Heaters are drawn out of a machine through ports in a painted sheet wall. A thin cover closes each port, and this part holds one end of a cover.

- The wall is 1.5 mm steel; the port is 76 mm high. Measure from the port's end, at mid-height.
- The cover lies inside the port. Its back must rest level with the wall's inner face, since a sliding hood passes close outside.
- The cover's M4 screw stands 8 mm into the port. It is undone at each heater change and has to hold every time.
- A port is 292 mm long or more. Heater plates 256 mm wide pass between the parts at its two ends, with 3 mm to spare on each side.
- Load: a cover of well under 1 kg, and the tightening of its screw.
- Dry indoor air, warm from the heaters. 1,800 a year.

The lug is a small flat plate welded behind the wall, half of it showing in the port. Its front face is then level with the wall's inner face, just where the cover's back must lie, and no spacer or bend is needed.

It is 30 x 20 mm. Fifteen millimetres lap the wall for welding and 15 mm stand in the port. Two lugs leave 292 - 30 = 262 mm, which is the 256 mm plate with 3 mm on each side.

The thread decides the thickness. At 0.7 mm pitch, 3 mm of steel gives an M4 screw four full turns; sheet as thin as the wall would give two, too few for a screw that is used again and again. The hole lies 7 mm from the lug's free end.

S235 welds and taps well. The blank is laser cut with 3 mm corners, drilled and tapped, and its thread is plugged while the wall is painted.

CAD program (build123d, mm):

```python
"""Port lug. Welded behind the end of a port in the wall, and tapped M4 for its cover. The port lies toward -x"""

from build123d import *

X, Y, Z = Vector(1, 0, 0), Vector(0, 1, 0), Vector(0, 0, 1)
CUT = Mode.SUBTRACT
PLATE = 3
PORT_LUG = (30, 20)
PORT_SCREW = 8


def rounds(axis, places, d, span, mode=Mode.ADD):
    """Cylinders along X, Y or Z over span; places are their other two coordinates, in the order x, y, z."""
    k = (X, Y, Z).index(axis)
    with Locations([Plane((*p[:k], sum(span) / 2, *p[k:]), z_dir=axis).location for p in places]):
        Cylinder(d / 2, abs(span[1] - span[0]), mode=mode)


def holes(axis, places, d, span):
    rounds(axis, places, d, span, CUT)


def rounded_plate(length, width, radius, thick):
    with BuildPart() as piece:
        with BuildSketch():
            RectangleRounded(length, width, radius)
        extrude(amount=thick)
    return piece.part


with BuildPart() as lug:
    add(rounded_plate(*PORT_LUG, 3, PLATE))
    holes(Z, [(-PORT_SCREW, 0)], 4, (0, PLATE))

result = lug.part
```
